This plate hangs a robot's forearm on the elbow motor's output, which faces the robot's right on both arms: a 40 mm flange with six M4 threads and three 4 mm dowels, 3 mm proud, on a 30 mm circle. A fixed plate reaches 4 mm beyond the flange's face and has a 70 mm window round it, widened in one sector to a radius of 43.5 mm, whose end must stop the forearm at full fold by meeting it 84 degrees below the rear horizontal, as seen on the hanging forearm. The sector's other end, 58 degrees below that horizontal, must stay clear of it while the forearm swings up to 9 degrees past hanging into a buffer. The forearm's other pieces end in a plane 6 mm outside the flange's face, with threads (below the elbow's axis / to the rear) at 62.5 / 1 and 19 for M4, and at 121.5 / ±5 and 107 / ±8 for M3; the load is 28 N m, or 60 N m at the stop, and 300 are needed a year.

Flange and forearm lie in planes 6 mm apart, with a fixed plate between. I mill the part from 6061 plate, so that a 5 mm side plate, a 40 mm spigot and the stop are one piece. The spigot stands 6 mm high, passes through the window and takes the flange's dowels and six M4 screws, whose heads are sunk 3 mm. A 14 mm hole runs through its middle.

The stop is a lug beside the spigot, from 35.5 to 43 mm in radius and 16 degrees wide, which runs in the widened sector. At 60 N m it takes 60 / 0.039 = 1.5 kN. Acting 4 mm above the root of an 11 x 7.5 mm section, that bends it with about 40 MPa.

Below the elbow the plate is some 35 mm wide. Even if it carried all 28 N m alone, the stress would be 28000 / 1020 = 27 MPa, and below 40 across the screw holes. The M3 screws are countersunk and the M4 heads sunk 2.5 mm.

The model, in build123d:

```python
"""Forearm drive plate, as the forearm hangs.

The origin is on the elbow's axis, 28.5 mm inside the flange's face, which looks toward -x; y points to the rear and z up.
"""

import math
from collections import namedtuple
from build123d import *

X, Y, Z = Vector(1, 0, 0), Vector(0, 1, 0), Vector(0, 0, 1)
UP = (Align.CENTER, Align.CENTER, Align.MIN)
DOWN = (Align.CENTER, Align.CENTER, Align.MAX)
LEAD_IN = 0.5
CLEARANCE = {2: 2.4, 2.5: 2.9, 3: 3.4, 4: 4.5, 5: 5.5, 6: 6.6, 8: 9}
COUNTERBORE = {2: 4.3, 2.5: 5, 3: 6.2, 4: 7.5, 5: 9.5, 6: 11, 8: 14}
CAP, SUNK, BUTTON = "ISO4762", "ISO10642", "ISO7380"
HEAD = {  # diameter, height, key
    CAP: {2: (3.8, 2, 1.5), 2.5: (4.5, 2.5, 2), 3: (5.5, 3, 2.5), 4: (7, 4, 3), 5: (8.5, 5, 4), 6: (10, 6, 5), 8: (13, 8, 6)},
    SUNK: {3: (6.72, 1.86, 2), 4: (8.96, 2.48, 2.5), 8: (17.92, 4.96, 5)},
    BUTTON: {3: (5.7, 1.65, 2), 6: (10.5, 3.3, 4)},
}
Actuator = namedtuple("Actuator", "name d length proud pilot flange out_m out_pcd pin m count front_pcd rear_pcd rear_d socket_angle")
MEDIUM = Actuator("Medium", 96, 56, 1, 70, 40, 4, 30, 4, 4, 8, 98, 72, 96, 22.5)
SMALL = Actuator("Small", 57, 51, 1, 36, 33, 3, 27, 4, 3, 6, 50, 38, 57, 18)
PIN_PROUD = 3
J4_HALF = (MEDIUM.length - MEDIUM.proud) / 2
J4_FACE = -J4_HALF - MEDIUM.proud
FORE_IN, FORE_T, FORE_R, FORE_END = 34.5, 5, 31, -125
FORE_OUT = FORE_IN + FORE_T
FORE_EDGE = [(-15, FORE_END), (-15, -98), (-7, -64), (-24, -16), (FORE_R, 0), (28, -70), (15, -104), (15, FORE_END)]
J4_LUG = (-84, -68)
J4_LUG_R = (35.5, 43)
CROSS_TOP = -56
CROSS_T = 13
J5_REAR = CROSS_TOP - CROSS_T
J5_FACE = J5_REAR - SMALL.length
J5_FRONT = J5_FACE + SMALL.proud
FORE_LUG = (8, -107)


def sin(degrees):
    return math.sin(math.radians(degrees))


def cos(degrees):
    return math.cos(math.radians(degrees))


def polar(r, angles):
    return [(r * cos(a), r * sin(a)) for a in angles]


def at_x(x, points):
    return [Vector(x, y, z) for y, z in points]


def on_x(x):
    return Plane.YZ.offset(x)


def facing(point, way):
    return Plane(point, z_dir=way).location


J4 = Plane((J4_FACE, 0, 0), x_dir=Y, z_dir=-X)
J4_OUT = Plane(J4.origin, x_dir=Z, z_dir=-X)
Screws = namedtuple("Screws", "kind d length grip out seats sunk")


def screws(kind, d, length, thickness, out, faces, sunk=0):
    """Screws through a piece of that thickness, at these points of its outer face."""
    return Screws(kind, d, length, thickness - sunk, out, [Vector(p) - out * sunk for p in faces], sunk)


def through(plane, kind, d, length, thickness, points, sunk=0):
    """Screws through a piece that lies on the plane."""
    return screws(kind, d, length, thickness, plane.z_dir, [plane.from_local_coords((u, v, thickness)) for u, v in points], sunk)


def on_output(plane, size, length, thickness, sunk):
    return through(plane, CAP, size.out_m, length, thickness, polar(size.out_pcd / 2, range(30, 360, 60)), sunk)


def opposite(s, about):
    """The same screws in the mirror of that plane."""
    flip = lambda v: v - about.z_dir * 2 * v.dot(about.z_dir)
    return s._replace(out=flip(s.out), seats=[flip(p) for p in s.seats])


J4_OUT_SCREWS = on_output(J4_OUT, MEDIUM, 14, FORE_OUT + J4_FACE, 3)
CROSS_SCREWS = screws(CAP, 4, 12, FORE_T, X, at_x(FORE_OUT, [(y, CROSS_TOP - CROSS_T / 2) for y in (1, 19)]), 2.5)
J5_EAR_SCREWS = screws(SUNK, 3, 10, FORE_T, X, at_x(FORE_OUT, [(y, (J5_FRONT + FORE_END) / 2 + 0.5) for y in (-5, 5)]))
FORE_SHELL_SCREW = screws(SUNK, 3, 10, FORE_T, X, [(FORE_OUT, -FORE_LUG[0], FORE_LUG[1])])


def clear(*sets, above=0):
    """Clearance holes for these screws, with their counterbores or countersinks."""
    for s in sets:
        with Locations(*[facing(p, s.out) for p in s.seats]):
            Cylinder(CLEARANCE[s.d] / 2, s.grip, align=DOWN, mode=Mode.SUBTRACT)
            if s.kind == SUNK:
                rim = HEAD[SUNK][s.d][0] / 2
                Cone(CLEARANCE[s.d] / 2, rim, rim - CLEARANCE[s.d] / 2, align=DOWN, mode=Mode.SUBTRACT)
            elif s.sunk + above:
                Cylinder(COUNTERBORE[s.d] / 2, s.sunk + above, align=UP, mode=Mode.SUBTRACT)


def bore(point, way, d, depth, lead_in=0):
    """A bore that opens toward way at that point."""
    with Locations(facing(point, way)):
        Cylinder(d / 2, depth, align=DOWN, mode=Mode.SUBTRACT)
        if lead_in:
            Cone(d / 2, d / 2 + lead_in, lead_in, align=DOWN, mode=Mode.SUBTRACT)


def boss(point, way, d, height, lead_in=0):
    """A round boss that rises toward way from that point."""
    with Locations(facing(point, way)):
        Cylinder(d / 2, height - lead_in, align=UP)
        if lead_in:
            with Locations((0, 0, height)):
                Cone(d / 2, d / 2 - lead_in, lead_in, align=DOWN)


def dowels(plane, size):
    return [plane.from_local_coords((u, v, 0)) for u, v in polar(size.out_pcd / 2, (0, 120, 240))]


def output_holes(plane, size, fixing):
    """Six screws and three reamed dowel holes, to the actuator's output flange."""
    clear(fixing)
    for point in dowels(plane, size):
        bore(point, -plane.z_dir, size.pin, PIN_PROUD + 1.5)


def ring_sector(radii, angles, corner=0):
    """Part of a ring; corner rounds its two outer corners."""
    (inner, outer), (start, end) = radii, angles
    with BuildSketch() as sector:
        with BuildLine():
            near, far = (CenterArc((0, 0), r, start, end - start) for r in radii)
            Line(near @ 0, far @ 0)
            Line(near @ 1, far @ 1)
        make_face()
        if corner:
            fillet([v for v in sector.vertices() if Vector(v).length > (inner + outer) / 2], corner)
    return sector.sketch


def round_inside(sketch, radius):
    """Inside a sketch: rounds each hollow corner, as a cutter leaves it."""
    face, hollow = sketch.sketch_local.face(), []
    for corner in face.vertices():
        at = Vector(corner)
        ways = [(e.position_at(0.01) if (e @ 0 - at).length < 1e-5 else e.position_at(0.99)) - at for e in face.edges() if min((e @ 0 - at).length, (e @ 1 - at).length) < 1e-5]
        if len(ways) == 2 and ways[0].get_angle(ways[1]) < 172 and not face.is_inside(at + (ways[0].normalized() + ways[1].normalized()).normalized() * 0.05):
            hollow.append(corner)
    fillet(hollow, radius)


def forearm_outline():
    with BuildSketch() as outline:
        Polygon(*FORE_EDGE[::-1], align=None)
        fillet([v for v in outline.vertices() if FORE_END < v.Y < -FORE_R], 40)
        Circle(FORE_R)
        round_inside(outline, 14)
    return outline.sketch


def forearm_holes(side):
    """The screws that pass through the side plate on that side."""
    sets = (CROSS_SCREWS, J5_EAR_SCREWS, FORE_SHELL_SCREW, opposite(FORE_SHELL_SCREW, Plane.XZ))
    return [s if side > 0 else opposite(s, Plane.YZ) for s in sets]


with BuildPart() as plate:
    extrude(on_x(-FORE_OUT) * forearm_outline(), FORE_T, dir=X)
    boss((-FORE_IN, 0, 0), X, MEDIUM.flange, FORE_IN + J4_FACE, LEAD_IN)
    extrude(on_x(-FORE_IN) * ring_sector(J4_LUG_R, J4_LUG, 1.5), FORE_IN + J4_FACE, dir=X)  # the elbow's stop
    bore((-FORE_OUT, 0, 0), -X, 14, FORE_OUT + J4_FACE)
    output_holes(J4_OUT, MEDIUM, J4_OUT_SCREWS)
    clear(*forearm_holes(-1))

result = plate.part
```
